Inside a robot's base, a cable harness 20 mm across rolls round the first axis in a loop of 123 mm mean radius as the arm turns. This part keeps the loop from rubbing on the iron column inside it, which has a radius of 78 mm. It stands on a flat polypropylene ring, 92 to 142 mm in radius. A skirt of 110 mm inner radius turns with the arm, its lower edge 182 mm above that ring. The harness enters between 140 and 238 degrees, and this sector must stay open. The space is dry but may hold some grease; 100 are needed yearly.

A smooth, slippery surface matters more than strength here. I choose 3 mm polypropylene, which is kind to the harness, ignores grease and can be hot-gas welded to the ring below.

The wall is a strip laser-cut flat and bent hot round a form to 110 mm inside radius. Its outer face is then at 113 mm, exactly where the inner side of the harness runs, so it guides the loop. Bent cold, the strip would spring open and pull on its weld.

It covers 262 degrees, from 238 round to 140, and leaves the harness's way in free. At 178 mm high it stops 4 mm below the turning skirt. That gap is too small for the harness to slip through and wide enough that the two never touch.

CAD program (build123d, mm):

```python
"""Loop inner wall."""

from build123d import *

LINER_T = 3
TROUGH_ARC = (238, 500)
INNER_WALL = (110, 178, TROUGH_ARC)


def prism(sketch, z0, z1, face=Pos(), taper=0, mode=Mode.ADD):
    """The sketch, laid on the face and drawn out from z0 to z1."""
    start = face * Pos(0, 0, z0)
    way = Plane(start).z_dir * (1 if z1 > z0 else -1)
    profiles = [f if f.normal_at().dot(way) > 0 else -f for f in (start * sketch).faces()]
    return extrude(profiles, abs(z1 - z0), taper=taper, mode=mode)


def sector(inner, outer, start, end):
    with BuildSketch(mode=Mode.PRIVATE) as shape:
        with BuildLine():
            near, far = (CenterArc((0, 0), r, start, end - start) for r in (inner, outer))
            Line(near @ 0, far @ 0)
            Line(near @ 1, far @ 1)
        make_face()
    return shape.sketch


def make_loop_wall(r, height, arc, band=0):  # guides the loop; a band at its top could close the ring above the harness's way in, but this wall has none
    with BuildPart() as wall:
        prism(sector(r, r + LINER_T, *arc), 0, height)
        if band:
            prism(sector(r, r + LINER_T, arc[1] - 360, arc[0]), height - band, height)
    return wall.part


result = make_loop_wall(*INNER_WALL)
```
